A ball bearing, 62 mm outside and 16 mm wide, locates a motor shaft and must be kept in its aluminium seat against 250 N of thrust out of it. Its outer ring stands 0.2 mm proud of the surrounding hub, which has three M4 threads on a 37 mm radius, 120° apart, inside a recess 88 mm across; the shaft turning through the middle has a 40 mm collar. The space is dry and warm, and 2,000 a year are needed.

The job is to press on the outer ring only, so a flat ring is enough. I cut it by laser from 3 mm S235 sheet, tumble it and zinc plate it. There is no bend and nothing to machine, and no tool to pay for.

The 55 mm bore lets the plate bear on the outermost 3.5 mm of the bearing, and leaves 7.5 mm all round the turning collar. The outside is 86 mm, 1 mm clear of the recess all round, with 3.75 mm of metal outside the screw holes.

Holes are 4.5 mm for M4, which takes up position errors; the plate centres nothing. Because the bearing stands proud, the screws pull the plate on to the ring before it can meet the hub, so the thrust can't shift the bearing.

The part in CadQuery (millimetres):

```python
"""Bearing retainer."""

import math
import cadquery as cq

RETAINER_D = 86
RETAINER_BORE = 55
RETAINER_T = 3
RETAINER_HOLE = 4.5
RETAINER_R = 37
RETAINER_SCREWS = [(RETAINER_R * math.cos(math.radians(a)), RETAINER_R * math.sin(math.radians(a))) for a in (0, 120, 240)]

result = (
    cq.Workplane("XY")
    .circle(RETAINER_D / 2)
    .circle(RETAINER_BORE / 2)
    .pushPoints(RETAINER_SCREWS)
    .circle(RETAINER_HOLE / 2)
    .extrude(RETAINER_T)
)
```
